A servo reads its output angle from a potentiometer, and this piece must turn the potentiometer's shaft with the steel output gear, free of play, over 190 degrees of travel. The gear has a blind, round-ended slot, 5.6 x 3.8 mm, open downward; counted down from its floor, the 3 mm shaft ends at 0.3 mm with a 0.3 mm chamfer, its two flats, 2.0 mm apart, reach to 2.7 mm, and a fixed boss begins there too. The shaft is pushed in blind during assembly and should need less than 10 N, and 50,000 are needed a year.

No play and a light push together mean a spring fit, and nylon can be its own spring. The key is moulded in plain PA6.

Its round ends are 0.04 mm oversize and press into the gear's slot. Its sides are cut back to 3.4 mm, so each stands 0.2 mm clear of the slot's wall and can bend outward. The window between them is 1.96 mm wide, 0.04 mm tight on the flats, and 3.9 mm long where the shaft needs 3. That leaves two free strips 0.72 mm thick. I estimate a push under 10 N, to be tested on the first mouldings.

The height of 2.1 mm takes in 1.8 mm of shaft, of which 1.3 mm is gripped between the chamfers, and leaves 0.6 mm over the fixed boss, enough for a gate pip on the underside. The window's lower edge is chamfered to lead the shaft in.

CAD program (build123d, mm):

```python
"""Potentiometer key. Its ends are tight in the output gear's slot. Its two sides stand free and spring on the shaft's flats, which should slide in with under 10 N. Its underside is on z = 0; its top meets the slot's floor."""

from build123d import *

PRESS = 0.04
BREAK = 0.1
SLOT_W = 3.8
SLOT_L = 5.6
KEY_H, KEY_W, KEY_WINDOW = 2.1, 3.4, 3.9  # the gate's pip under the key clears the fixed boss
POT_FLATS = 2

with BuildPart() as key:
    with BuildSketch():
        SlotOverall(SLOT_L + PRESS, SLOT_W + PRESS)
        Rectangle(2 * SLOT_L, KEY_W, mode=Mode.INTERSECT)
    extrude(amount=KEY_H)
    chamfer(key.faces().sort_by(Axis.Z)[-1].edges(), 2 * BREAK)
    with BuildSketch():
        Circle(KEY_WINDOW / 2)
        Rectangle(SLOT_L, POT_FLATS - PRESS, mode=Mode.INTERSECT)
    extrude(amount=KEY_H, mode=Mode.SUBTRACT)
    chamfer(key.faces().sort_by(Axis.Z)[0].inner_wires()[0].edges(), 2 * BREAK)

result = key.part
```
